Hollow link between a robot's elbow and forearm-roll drives, 400 a year, in coolant mist. Datum: elbow axis and mid-plane. It turns in a fork 188 wide. On one side a reducer (body Ø112, output pilot Ø97, sixteen M5 on Ø72, 4 mm dowel) has its output face at 68; on the other a 70 × 90 × 10 bearing ends at 92.5. The roll axis runs forward, 32 lower. Its reducer's output (pilot Ø76, twelve M4 on Ø57, 4 mm dowel) faces back at 81, and its twelve M4 case screws, on Ø102, are driven from behind. Round it a 110 × 126 × 8 bearing lies at 101 to 109, under an M128×1.5 nut. A motor plate bolts on from behind, against a face at 49: M4, 46 aside, 17 above and 5 below. The rear cap sits at −70: M4 round a centre 8 low, at 45 aside and 70 up and down, and at 81 aside. At zero, a mark on the fork lies 82.5 below the elbow axis, on the bearing's side, and one on the forearm's rim level with the roll axis, on the elbow reducer's side. Peaks: 433 N m at the elbow, 137 in roll, 360 bending the roll joint, which the front bearing shares with the reducer.

Two crossing drives, a motor and a harness must fit inside one stiff shell, so it is a cored sand casting in A356 with 5 mm walls. Seats get 2 mm of stock and are milled.

The sides are faced to 185, which leaves 1.5 each side in the fork. The back is open at −70, so motor and belt go in and the roll drive's screws can be reached.

A cup on one side takes the elbow reducer, with 8 mm of floor under its screws. The far bearing's seat is 0.05% undersize, to grip when the aluminium warms. In front, a bulkhead carries the roll reducer's output and leaves 0.5 for a fitted shim, since the reducer and the large bearing would otherwise fight. Twelve 8 mm holes in it pass the case screws and their driver. The nose has the M128 thread with a relief of Ø129 behind it. Underneath is a flat pad with four M5 holes.

The part in build123d (millimetres):

```python
"""Elbow. From the elbow axis in the mid-plane, X runs forward, Y toward the elbow reducer and Z down. J3 is the elbow's drive, J4 the forearm's roll drive."""

import functools
import math
from typing import NamedTuple
from build123d import *

PITCH = {3: 0.5, 4: 0.7, 5: 0.8, 6: 1, 8: 1, 10: 1.5, 12: 1.5, 20: 1, 69: 1, 128: 1.5}  # M8, M12, M20, M69 and M128 are fine threads; M128 is that of the front bearing's nut
CLEARANCE = {3: 3.4, 4: 4.5, 5: 5.5, 6: 6.6, 10: 11}
HEAD_ROOM = {3: 6.5, 4: 9, 5: 10, 6: 11}
THICK_WASHER = {4: (4.3, 12, 1.6), 5: (5.3, 15, 2)}  # DIN 7349: hole, outside, thickness. On the motor plate's slots it bears with 50 MPa
RIBBED_WASHER = (4.3, 7, 0.5)  # DIN 9250 S 4, as pressed flat. Not used on this part
LEAD_IN, STOCK = 0.5, 2  # chamfer at each seat; machining stock on castings
SEAT_PRESS = 0.0005  # of a support bearing's diameter: its aluminium seat still grips at 70 C, and takes up half of it, so that the bearing's C3 play isn't used up


def at_x(x, y=0, z=0, way=1):
    """A plane across X that looks along X (way 1) or against it."""
    return Plane((x, y, z), (0, 1, 0), (way, 0, 0))


def at_y(y, x=0, z=0, way=1):
    return Plane((x, y, z), (1, 0, 0), (0, way, 0))


def at_z(z, x=0, y=0, way=1):
    return Plane((x, y, z), (1, 0, 0), (0, 0, way))


def circle(diameter, count, start=0.0):
    """Evenly spaced places on a bolt circle."""
    turns = [math.radians(start + 360 * k / count) for k in range(count)]
    return tuple((diameter / 2 * math.cos(t), diameter / 2 * math.sin(t)) for t in turns)


def four(u, v):
    return [(u, v), (-u, v), (-u, -v), (u, -v)]


def seen_from(frame, plane):
    """The plane in the coordinates of a piece that stands in that frame."""
    return Plane(frame.location.inverse() * plane.location)


class Holes(NamedTuple):
    """Like holes that go down from a plane. A tapped one has its thread as d, and its tap drill goes deeper unless it is through."""
    plane: Plane
    spots: list
    d: float
    depth: float
    tapped: bool = False
    through: bool = True
    above: float = 0  # metal that stands over the plane

    @property
    def drill(self):
        return self.d - PITCH[self.d] if self.tapped else self.d

    @property
    def drilled(self):
        return self.depth + 2.5 * PITCH[self.d] if self.tapped and not self.through else self.depth


class Screws(NamedTuple):
    """A set of screws. Their heads, or their thick or ribbed washers, bear on the plane, and clamp grip; wall is what they go right through, if they do."""
    plane: Plane
    spots: list
    size: int
    length: float
    grip: float
    wall: float = 0
    kind: str = "ISO4762"
    washers: bool = False
    locked: bool = False

    washer = property(lambda self: THICK_WASHER[self.size] if self.washers else RIBBED_WASHER if self.locked else None)
    raised = property(lambda self: self.washer[2] if self.washer else 0)

    def places(self):
        return [self.plane.offset(self.raised).location * Pos(spot) for spot in self.spots]

    def clearance(self, plane=None, depth=None):
        return Holes(plane or self.plane, self.spots, CLEARANCE[self.size], depth or self.grip)

    def counterbores(self, above, plane=None):
        return Holes(plane or self.plane, self.spots, HEAD_ROOM[self.size], 0, above=above)

    def seen_from(self, frame):
        return self._replace(plane=seen_from(frame, self.plane))

    def threads(self, plane=None):
        depth = self.wall or math.ceil(self.length - self.raised - self.grip + 1.5 * PITCH[self.size])
        return Holes(plane or self.plane.offset(-self.grip), self.spots, self.size, depth, True, bool(self.wall))


class Seat(NamedTuple):
    """A stepped bore: (diameter, depth of its floor) from the widest step inward."""
    plane: Plane
    steps: list
    above: float = STOCK + 1


def turned(outline):
    """The solid that an outline of (radius, height) sweeps about Z."""
    return Solid.revolve(Face(Wire.make_polygon([(r, 0, z) for r, z in outline])), 360, Axis.Z)


def hole_shape(holes):
    r, core = holes.d / 2, holes.drill / 2
    outline = [(0, holes.above), (r, holes.above), (r, -holes.depth)]
    if holes.through:
        return turned([*outline, (0, -holes.depth)])
    deeper = [(core, -holes.depth), (core, -holes.drilled)] if holes.tapped else []
    return turned([*outline, *deeper, (0, -holes.drilled - 0.3 * holes.drill)])


def drill(*sets):
    """Takes the holes out of the part that is being built."""
    add([hole_shape(holes).moved(holes.plane.location * Pos(spot)) for holes in sets for spot in holes.spots], mode=Mode.SUBTRACT, clean=False)


def bore(*seats):
    """Takes the seats, each step with its lead-in, out of the part that is being built."""
    tools = []
    for seat in seats:
        outline, mouth = [(0, seat.above)], 0
        for d, depth in seat.steps:
            lead = [(d / 2 + LEAD_IN, -mouth), (d / 2, -mouth - LEAD_IN)]
            outline += ([] if mouth else [(d / 2 + LEAD_IN, seat.above)]) + lead + [(d / 2, -depth)]
            mouth = depth
        tools.append(turned([*outline, (0, -mouth)]).moved(seat.plane.location))
    add(tools, mode=Mode.SUBTRACT, clean=False)


def face_off(*planes):
    """Takes away all that stands over the planes."""
    add([Solid.make_box(1600, 1600, 400, Plane(p.from_local_coords((-800, -800, 0)), p.x_dir, p.z_dir)) for p in planes], mode=Mode.SUBTRACT, clean=False)


def shell(outside, *rooms):
    """Starts the part that is being built as a casting: the outside, less what the cores form."""
    add(outside)
    for room in rooms:
        add(room, mode=Mode.SUBTRACT, clean=False)


def block(xs, ys, zs):
    return Solid.make_box(max(xs) - min(xs), max(ys) - min(ys), max(zs) - min(zs), Plane((min(xs), min(ys), min(zs))))


def posts(plane, spots, d, height, draft=0.0):
    """Round bosses that stand on the plane, and widen with height by the draft."""
    grow = height * math.tan(math.radians(draft))
    post = turned([(0, 0), (d / 2, 0), (d / 2 + grow, height), (0, height)])
    return [post.moved(plane.location * Pos(spot)) for spot in spots]


J4_OFFSET = 32


class Reducer(NamedTuple):
    """A closed reducer. Origin: the output face, which looks along Z. Output, body, flange and cover are (diameter, depth of its far end)."""
    name: str
    ratio: int
    output: tuple
    body: tuple
    flange: tuple
    cover: tuple
    case_spots: tuple
    case_screw: int
    output_spots: tuple
    output_screw: int
    grams: tuple  # case, output, input
    input: tuple  # diameter, heights of its ends
    dowel: tuple  # diameter, length and place of the pin that clocks the output
    bore: float = 0
    input_spots: tuple = ()
    input_screw: int = 0
    grease_spots: tuple = ()  # inlets in the output face
    drain_spots: tuple = ()  # outlets in the back of the case

    flange_t = property(lambda self: self.flange[1] - self.body[1])
    driven_end = property(lambda self: self.input[1] if self.input[1] > 0 else self.input[2])

    def dowel_hole(self, screws):
        """The reamed hole for the pin, through what those output screws clamp."""
        return Holes(screws.plane, self.dowel[2], self.dowel[0], screws.grip)


class Belt(NamedTuple):
    """An HTD belt on two like pulleys."""
    pitch: int
    width: int
    teeth: int
    centres: int

    pitch_r = property(lambda self: self.teeth * self.pitch / (2 * math.pi))
    tip_r = property(lambda self: round(self.pitch_r - {5: 0.57, 3: 0.38}[self.pitch], 2))
    groove = property(lambda self: {5: (2.2, 1.6, 6, 0.48), 3: (1.28, 0.95, 9, 0.28)}[self.pitch])  # HTD pulley: depth, root radius, flare of the flanks in degrees, tip radius
    tooth = property(lambda self: {5: (2.06, 1.49, 0.43), 3: (1.17, 0.87, 0.26)}[self.pitch])  # HTD belt: height, crown radius, root radius
    first_groove = property(lambda self: 180 / self.teeth)
    back = property(lambda self: {5: 1.7, 3: 1.2}[self.pitch])
    length = property(lambda self: 2 * self.centres + self.teeth * self.pitch)


UNIT_32 = Reducer("strain wave reducer, hollow high-torque unit 32, 100 to 1, 178 N m, bore 36", 100, (97, 5), (112, 36), (142, 50), (100, 55),
                  circle(130, 12, 15), 5, circle(72, 16), 5, (1900, 850, 390), (54, -1, -67), (4, 12, circle(72, 1, 11.25)), 36, circle(45, 6), 4)
UNIT_25 = Reducer("strain wave reducer, hollow unit 25, 80 to 1, 63 N m, main bearing for a moment of 258 N m, bore 29, input at the output side", 80, (76, 4), (90, 28), (115, 38), (80, 42),
                  circle(102, 12, 15), 4, circle(57, 12), 4, (850, 400, 190), (42, 16, -41), (4, 12, circle(57, 1, 15)), 29, circle(35.5, 6), 3)
J4_BELT = Belt(5, 9, 32, 65)
J3_BEARING = (70, 90, 10)
J4_BEARING = (110, 126, 8)


def pressed(bearing):
    """The diameter of the seat for a support bearing."""
    return round(bearing[1] * (1 - SEAT_PRESS), 2)


THIN_WALL = 5
GASKET = 0.8  # sheet of 1, squeezed by the set torque of its screws
PLATE_T = 8  # motor plates
MARK_D = 4
PRONG_R = 81
BAY_FLOOR = 104
J3_MARK_R = PRONG_R + 1.5
J3_OUT = BAY_FLOOR - UNIT_32.body[1]
ELBOW_ROWS = [(-104, 10, 64, 53, 32, 28, 52, 58, 11), (-92, 9, 77, 65, 43, 38, 66, 73, 14), (-70, 8, 91, 78, 54, 48, 83, 89, 16), (-35, 8, 102, 88, 64, 61, 96, 101, 17),
              (0, 9, 105, 91, 66, 64, 99, 103, 17), (40, 12, 100, 86, 63, 58, 95, 100, 17), (80, 22, 86, 74, 48, 45, 78, 86, 15), (122, J4_OFFSET + 1, 70, 60.6, 35, 35, 60.6, 70, 12)]
ELBOW_SEAM, ELBOW_NOSE, ELBOW_HALF = -70, 118, 92.5
ELBOW_SIDES = at_y(ELBOW_HALF), at_y(-ELBOW_HALF, way=-1)
ELBOW_PAD_Z, ELBOW_PAD = 114, (44, 50)
ROOT_X = ELBOW_NOSE + 1
J4_OUT = ROOT_X - UNIT_25.flange[1]
J3_OUTPUT_SEAT = Seat(ELBOW_SIDES[0], [(UNIT_32.body[0] + 4, ELBOW_HALF - J3_OUT - 3), (UNIT_32.output[0], ELBOW_HALF - J3_OUT), (54, ELBOW_HALF - J3_OUT + 11)], 1)
J3_BEARING_SEAT = Seat(ELBOW_SIDES[1], [(pressed(J3_BEARING), J3_BEARING[2]), (J3_BEARING[1] - 6, 17)], 1)
J3_OUTPUT_SCREWS = Screws(at_y(J3_OUT - 8, way=-1), UNIT_32.output_spots, 5, 16, 8)
J3_DOWEL_HOLE = UNIT_32.dowel_hole(J3_OUTPUT_SCREWS)
J4_BEARING_X = J4_OUT + UNIT_25.body[1] - J4_BEARING[2]
SHIM_T = 0.5
NUT_THREAD = 128
NUT_BORE = 121
NUT_RELIEF = (129, 6.5, 9.5)
J4_BEARING_SEAT = Seat(at_x(ELBOW_NOSE, z=J4_OFFSET), [(NUT_THREAD, NUT_RELIEF[2]), (J4_BEARING[1], ELBOW_NOSE - J4_BEARING_X), (NUT_BORE, ELBOW_NOSE - J4_BEARING_X + 8)], 5)
J4_OUTPUT_SEAT = Seat(at_x(J4_OUT + 3, z=J4_OFFSET), [(UNIT_25.output[0], 3 + SHIM_T), (46, 14)])
J4_ACCESS = Holes(at_x(J4_OUT + 2, z=J4_OFFSET), UNIT_25.case_spots, 8, 9.5, above=1)  # for the case screws and their driver
J4_OUTPUT_SCREWS = Screws(at_x(J4_OUT - 8, z=J4_OFFSET, way=-1), UNIT_25.output_spots, 4, 14, 8)
J4_DOWEL_HOLE = UNIT_25.dowel_hole(J4_OUTPUT_SCREWS)
J4_MOTOR = Plane((41, 0, J4_OFFSET - J4_BELT.centres), (0, -1, 0), (1, 0, 0))
J4_PLATE_SCREWS = Screws(at_x(J4_MOTOR.origin.X, z=-6, way=-1), four(46, 11), 4, 18, PLATE_T, washers=True)
CAP_SCREWS = Screws(at_x(ELBOW_SEAM - GASKET - 8, z=8, way=-1), [*four(45, 70), (81, 0), (-81, 0)], 4, 16, 8 + GASKET)
ELBOW_PAD_HOLES = Holes(at_z(ELBOW_PAD_Z), four(14, 16), 5, 6, True, False)
ALONG_X = Plane((0, 0, 0), (0, 0, 1), (1, 0, 0))  # rows along X, depth in Z
SECTIONS = 30  # in each loft


def corner(before, at, after, length):
    """Three control points that round a corner over that length."""
    return [at + (before - at).normalized() * length, at, at + (after - at).normalized() * length]


def smooth(net):
    """The cubic curve that follows a net of control points, from its second point to its last but one."""
    on = [(a + b * 4 + c) / 6 for a, b, c in zip(net, net[1:], net[2:])]
    return Edge.make_spline(on, [(net[2] - net[0]) / 2, (net[-1] - net[-3]) / 2], parameters=list(range(len(on))), scale=False)


def half_section(row, way):
    """The lower (way 1) or upper half of the link's outline, from crown to crown."""
    place, middle, depth, flank, flank_y, face, face_y, crown, blend = row
    a, b, c, d = Vector(depth, 0), Vector(flank, flank_y), Vector(face, face_y), Vector(0, crown)
    quarter = [*corner(a, b, c, blend), *corner(b, c, d, blend), d]
    quarter.append(Vector(-quarter[-2].X, quarter[-2].Y))
    net = [Vector(p.X, -p.Y) for p in quarter[::-1]] + [a] + quarter
    return smooth([Vector(middle + way * p.X, way * p.Y, place) for p in net])


def even(rows, level=False):
    """Rows at even steps, on curves that pass through the given ones and never overshoot them. level: they run out square to the last row."""
    steps = [b[0] - a[0] for a, b in zip(rows, rows[1:])]
    rates = [[(v - u) / h for u, v in zip(a, b)] for a, b, h in zip(rows, rows[1:], steps)]
    slopes = [rates[0], *([2 * p * q / (p + q) if p * q > 0 else 0 for p, q in zip(a, b)] for a, b in zip(rates, rates[1:])), rates[-1]]
    if level:
        slopes[-1] = [1] + [0] * (len(rows[0]) - 1)
    out = []
    for i in range(SECTIONS):
        s, k = i * sum(steps) / (SECTIONS - 1), 0
        while k < len(steps) - 1 and s > steps[k]:
            s, k = s - steps[k], k + 1
        t, h = s / steps[k], steps[k]
        out.append([(1 + 2 * t) * (1 - t) ** 2 * a + t * (1 - t) ** 2 * h * p + t * t * (3 - 2 * t) * b + t * t * (t - 1) * h * q
                    for a, b, p, q in zip(rows[k], rows[k + 1], slopes[k], slopes[k + 1])])
    return out


def inset(rows, wall):
    """The rows of the room that lies a wall inside."""
    near = [(rows[max(k - 1, 0)], rows[min(k + 1, len(rows) - 1)]) for k in range(len(rows))]
    walls = [wall * math.hypot(1, max(abs(b[1] - a[1]) + abs(b[2] - a[2]), abs(b[7] - a[7])) / (b[0] - a[0])) for a, b in near]
    return [(s, m, a - w, b - w, by - 0.45 * w, c - 0.45 * w, cy - w, d - w, r * (1 - w / 60)) for (s, m, a, b, by, c, cy, d, r), w in zip(rows, walls)]


def link_body(rows, plane, ends=()):
    """A smooth solid through the rows. ends: the first (0) or last (-1) row swings half a turn about its level axis and closes the body."""
    laid = even(rows, -1 in ends) if len(rows) > 2 else rows
    solid = Solid.make_loft([Wire([half_section(row, 1), half_section(row, -1)]) for row in laid])
    for end in ends:
        rim = half_section(rows[end], 1)
        half = Face(Wire([rim, Edge.make_line(rim @ 1, rim @ 0)]))
        solid = solid.fuse(Solid.revolve(half, 180, Axis((rows[end][1], 0, rows[end][0]), (0, -1 if end else 1, 0))))
    return solid.solid().transform_shape(plane.reverse_transform)


@functools.cache
def elbow_skin():
    return link_body(ELBOW_ROWS, ALONG_X)


@functools.cache
def elbow_outside():
    with BuildPart() as elbow:
        add(elbow_skin())
        face_off(*(side.offset(STOCK) for side in ELBOW_SIDES), at_x(ELBOW_SEAM - 4, way=-1))
        with BuildSketch(at_y(0, 0, ELBOW_PAD_Z + STOCK)):
            Rectangle(ELBOW_PAD[0] + 1, 16, align=(Align.CENTER, Align.MIN))
        extrude(amount=ELBOW_PAD[1] / 2, both=True, taper=2)
    return elbow.part


@functools.cache
def elbow_room():
    """What the core forms."""
    nose, near, far = at_x(0, z=J4_OFFSET), at_y(0), at_y(0, way=-1)
    with BuildPart() as ribs:
        add(turned([(21, J4_OUT - 10), (35, J4_OUT - 10), (40, J4_OUT - 7), (130, J4_OUT - 7), (130, J4_OUT + 2), (45, J4_OUT + 2), (43, J4_OUT + 4.5), (36, J4_OUT + 4.5), (36, J4_OUT + 2),
                    (21, J4_OUT + 2)]).moved(nose.location))  # bulkhead
        add(turned([(NUT_BORE / 2 - STOCK, J4_BEARING_X - 4), (NUT_BORE / 2 + 2, J4_BEARING_X - 7), (130, J4_BEARING_X - 7), (130, 130), (NUT_BORE / 2 - STOCK, 130)]).moved(nose.location))  # stock of the J4 bearing's seat
        add(turned([(0, J3_OUT - 10), (42, J3_OUT - 10), (47, J3_OUT - 6), (57, J3_OUT - 4), (63, J3_OUT + 4), (63, ELBOW_HALF - 5), (130, ELBOW_HALF - 5), (130, 110), (0, 110)]).moved(near.location))  # cup for the J3 unit
        add(turned([(0, ELBOW_HALF - 16), (48, ELBOW_HALF - 16), (53, ELBOW_HALF - 5), (130, ELBOW_HALF - 5), (130, 110), (0, 110)]).moved(far.location))
        add([block((J4_MOTOR.origin.X + PLATE_T - STOCK, J4_OUT - 3), (way * 41, way * 51), (-23, 11)) for way in (1, -1)])  # feet of the J4 plate
        add(posts(at_x(ELBOW_SEAM - 10, z=8), CAP_SCREWS.spots, 12, 26))
        add(block((-24, 24), (-26, 26), (ELBOW_PAD_Z - 11, 130)))
    with BuildPart() as room:
        add(link_body([*inset(ELBOW_ROWS, THIN_WALL)[1:-1], (126, *inset(ELBOW_ROWS, THIN_WALL)[-1][1:])], ALONG_X))
        face_off(at_x(ELBOW_SEAM - 5, way=-1))
        add(ribs.part, mode=Mode.SUBTRACT)
        add(turned([(0, 50), (25, 50), (25, J3_OUT + STOCK), (46, J3_OUT + STOCK), (46, J3_OUT + 5), (56, J3_OUT + 5), (56, ELBOW_HALF + STOCK + 1), (0, ELBOW_HALF + STOCK + 1)]).moved(near.location))
        add(posts(far.offset(70), [(0, 0)], J3_BEARING[1] - 6 - 2 * STOCK, ELBOW_HALF + STOCK - 69))
    return room.part


J3_HEADS, J4_HEADS = Holes(J3_OUTPUT_SCREWS.plane, [(0, 0)], 90, 0, above=3), Holes(J4_OUTPUT_SCREWS.plane, [(0, 0)], 76, 0, above=3)
J4_OUTPUT_FACE = Holes(J4_OUTPUT_SEAT.plane, [(0, 0)], 92, 0, above=3)
ELBOW_MARK = Holes(at_y(66, ELBOW_NOSE + 0.5), [(0, -J4_OFFSET)], MARK_D + 1, 0, above=8)
J3_MARK = Holes(at_y(-84.5, 0, J3_MARK_R, -1), [(0, 0)], MARK_D, 0, above=6)

with BuildPart() as elbow:
    shell(elbow_outside(), elbow_room())
    face_off(at_x(ELBOW_NOSE), at_x(ELBOW_SEAM, way=-1), at_z(ELBOW_PAD_Z), *ELBOW_SIDES)
    add([block((J4_MOTOR.origin.X, J4_MOTOR.origin.X + PLATE_T), (way * 40, way * 52), (-24, 12)) for way in (1, -1)], mode=Mode.SUBTRACT)
    drill(J3_HEADS, J4_HEADS, J4_OUTPUT_FACE, ELBOW_MARK, J3_MARK)
    bore(J3_OUTPUT_SEAT, J3_BEARING_SEAT, J4_OUTPUT_SEAT, J4_BEARING_SEAT)
    add(posts(J4_BEARING_SEAT.plane.offset(-NUT_RELIEF[2]), [(0, 0)], NUT_RELIEF[0], NUT_RELIEF[2] - NUT_RELIEF[1]), mode=Mode.SUBTRACT, clean=False)
    drill(J3_OUTPUT_SCREWS.clearance(), J3_DOWEL_HOLE, J4_OUTPUT_SCREWS.clearance(), J4_DOWEL_HOLE, J4_ACCESS, J4_PLATE_SCREWS.threads(), CAP_SCREWS.threads(), ELBOW_PAD_HOLES)

result = elbow.part
```
